This part closes the back of a desk robot's hollow column. Heights are from the desk, depths from the column's axis.

The column's flat back is 27 mm behind the axis. Its opening has a rebate 8 mm deep from 13 to 159 mm high, tapering straight from 44.6 mm wide to 20.7 mm, with a 2 mm ledge at the sides and top. Countersunk holes for M3 x 12 screws come in through the column's sides at 81 mm high, 23 mm behind the axis, with their heads 20.7 mm from the centre.

A power socket with a nose of Ø8 x 11 mm looks out at 23 mm high. Posts in the column take the plug's push. Two 1.8 mm wires and a 3.5 mm camera lead leave at the top, and the camera lead leaves again at the foot. The leads must be held against a pull at about 90 mm. It's for indoor use, 50 a year.

The rebate fixes the outline, so I follow it with 0.2 mm of play at the sides and foot and 0.3 mm at the top. It is a PETG filament print, laid on its flat inside with the socket's boss upward; 50 a year pays for no mould.

The plate fills the rebate's 8 mm. That depth also takes the side screws, which cut about 8 mm of thread in Ø2.5 mm holes with some 3 mm of plastic around them. The socket's nose is 11 mm long, so a Ø12 mm boss stands 3 mm proud and the 8.2 mm bore guides the nose over its full length.

A notch 8 mm wide in the top edge passes the power wires and the camera lead, and one of 4.5 mm in the foot passes the camera lead alone. On the inside at 90 mm, a tunnel for a cable tie leaves a bridge 2.5 mm thick, and 3.9 mm of plate remains behind it. The top outer edge has a 3 mm bevel.

The part in CadQuery (millimetres):

```python
"""Column cover."""

import math
import cadquery as cq

SLIP, SEAM = 0.2, 0.3
M3_PILOT = 2.5
SHORT = 12
STEM_W = 26
FLANGE_H = 13
FOOT_R = 37
COLUMN_TOP = 163
COLUMN_BACK = 27
COLUMN_WALL = 3
FOOT_BACK_W = 2 * math.sqrt(FOOT_R ** 2 - COLUMN_BACK ** 2)
COVER_T = 8
COVER_TOP = 159
COVER_BEVEL = 3
COVER_SCREW_Y, COVER_SCREW_Z = 23, 81
INLET_Z, INLET_BOSS, INLET_PROUD = 23, 12, 3
LEAD_NOTCH, USB_NOTCH = (8, 9.5), (4.5, 4)  # width and depth
NOSE_D = 8
NOSE_L = 11
TIE_Z = 90
TIE_W = 2.5
TIE_T = 1
TIE_SPAN = 5.4
TIE_BRIDGE = 2.5
TIE_ROOM = 0.6
POWER_WIRE = 1.8
USB_LEAD = 3.5
SIDES = (-1, 1)


def pilot(seat, side, screw, d=M3_PILOT):
    return cq.Workplane("YZ", origin=seat).circle(d / 2).extrude(-side * (screw + 1.5))


def tie_loop(thickness, width):
    """A band round the leads and a bridge in the print."""
    outer, inner = [
        cq.Workplane("XY")
        .box(TIE_SPAN + 2 * grown, TIE_BRIDGE + USB_LEAD + 2 * grown, width)
        .edges("|Z")
        .fillet(POWER_WIRE / 2 + grown)
        for grown in (thickness, 0)
    ]
    return outer.cut(inner).translate((0, (TIE_BRIDGE - USB_LEAD) / 2, 0))


def back_half_width(z):
    """Half the width of the column's flat back."""
    return (FOOT_BACK_W + (STEM_W - FOOT_BACK_W) * (z - FLANGE_H) / (COLUMN_TOP - FLANGE_H)) / 2


def back_outline(inset, z0, z1):
    return [(s * (back_half_width(z) - inset), z) for s, z in ((-1, z0), (1, z0), (1, z1), (-1, z1))]


COVER_INSIDE = COLUMN_BACK - COVER_T
AT_INLET = (0, COLUMN_BACK + INLET_PROUD, INLET_Z)

part = (
    cq.Workplane("XZ", origin=(0, COLUMN_BACK, 0))
    .polyline(back_outline(COLUMN_WALL + SLIP, FLANGE_H + SLIP, COVER_TOP - SEAM))
    .close()
    .extrude(COVER_T)
)
part = part.faces("<Y").edges().chamfer(0.5)
part = part.faces(">Y").edges(">Z").chamfer(COVER_BEVEL)

for s in SIDES:
    seat = (s * (back_half_width(COVER_SCREW_Z) + 1), COVER_SCREW_Y, COVER_SCREW_Z)
    part = part.cut(pilot(seat, s, SHORT))

part = part.cut(tie_loop(TIE_T + TIE_ROOM, TIE_W + TIE_ROOM).translate((0, COVER_INSIDE, TIE_Z)))

part = part.union(cq.Workplane("XZ", origin=AT_INLET).circle(INLET_BOSS / 2).extrude(INLET_PROUD))
part = part.cut(cq.Workplane("XZ", origin=AT_INLET).circle((NOSE_D + SLIP) / 2).extrude(NOSE_L))

for z, (width, depth) in ((COVER_TOP, LEAD_NOTCH), (FLANGE_H, USB_NOTCH)):
    part = part.cut(
        cq.Workplane("XZ").center(0, z).slot2D(2 * depth, width, 90).extrude(-COLUMN_BACK)
    )

result = part
```
